In an underwater vehicle four radio units sit on a tray that lies on the floor of a channel-shaped chassis. The tray comes out with its radios. Sizes run aft from the tray's front edge and sideways from the centreline, in mm.

- Chassis floor: flat for 95 across.
- Six M4 posts clamp the tray: at 10, 143 and 290, each 40 to both sides.
- Radios, 0.29 kg together, have M3 threads in their bases: at 19, 107, 143 and 195 on the centreline; at 232 and 270, 17 to both sides. The chassis has 8 mm holes under these.
- Other units hang under the chassis. Their M3 screw heads, 5.7 across and 1.65 high, stand on its floor: at 181 and 245, 30 to port; at 179, 211, 223 and 255, 28 to starboard; at 207, 243, 263 and 307 on the centreline.
- The tray must lie flat.
- Dry; 40 a year.

The load is under 3 N and the chassis supports nearly all of the tray, so strength decides nothing. The screw heads do: they stand 1.65 mm high where the tray must lie flat. A 2 mm sheet with holes round them hides them completely, and the radios can stand over them.

It is one flat laser-cut blank of 5052, 302 × 92 mm, with 4 mm corners. The width leaves 1.5 mm to the chassis' bends on each side.

Nine of the ten heads get 7 mm holes. The tray ends 2 mm short of the tenth, at 307 mm, so that needs none.

The radios' screws come up from below through 3.4 mm holes, and their heads drop into the chassis' 8 mm holes. The radios are therefore screwed on at the bench, and the tray goes in as a unit. Six 4.5 mm holes take the posts that clamp it.

The model, in CadQuery:

```python
"""Lower tray."""

import cadquery as cq

CLEAR = {3: 3.4, 4: 4.5, 5: 5.5, 6: 6.6, 8: 9, 10: 11}
SHEET = 2
LOWER_X = 1075
LOWER_L = 302
LOWER_W = 92
POSTS = [(x, y) for x in (1085, 1218, 1365) for y in (-40, 40)]
RADIOS = {"Satellite modem": (1138, 0, 100, 56, 16), "Radio modem": (1244, 0, 64, 50, 16),
          "GPS receiver": (1326, 17, 50, 28, 10), "Locator beacon": (1326, -17, 50, 28, 12)}      # x, y, length, width, height
HUNG_UNITS = {"Air pump": (1288, -30, 56, 30, 36), "Air valve": (1270, 28, 24, 20, 24), "Catalyst": (1314, 28, 24, 24, 36),
              "Brake resistor": (1300, 0, 28, 16, 14), "Reserve battery": (1360, 0, 36, 70, 18)}


def end_screws(x, y, length, *_):
    """The two screws of a bought module, on its centre line."""
    return [(x - length / 2 + 6, y), (x + length / 2 - 6, y)]


def lug_screws(x, y, length, *_):
    """The two screws of a unit that has a lug at each end."""
    return [(x - length / 2 - 4, y), (x + length / 2 + 4, y)]


RADIO_SCREWS = [p for radio in RADIOS.values() for p in end_screws(*radio)]
HUNG_SCREWS = [p for unit in HUNG_UNITS.values() for p in lug_screws(*unit)]

tray = (
    cq.Workplane("XY")
    .box(LOWER_L, LOWER_W, SHEET, centered=(False, True, False))
    .edges("|Z").fillet(4)
)
for places, d in ((POSTS, CLEAR[4]), (RADIO_SCREWS, CLEAR[3]), (HUNG_SCREWS, 7)):
    tray = (
        tray.faces(">Z").workplane(origin=(0, 0, 0))
        .pushPoints([(x - LOWER_X, y) for x, y in places])
        .hole(d)
    )

result = tray
```
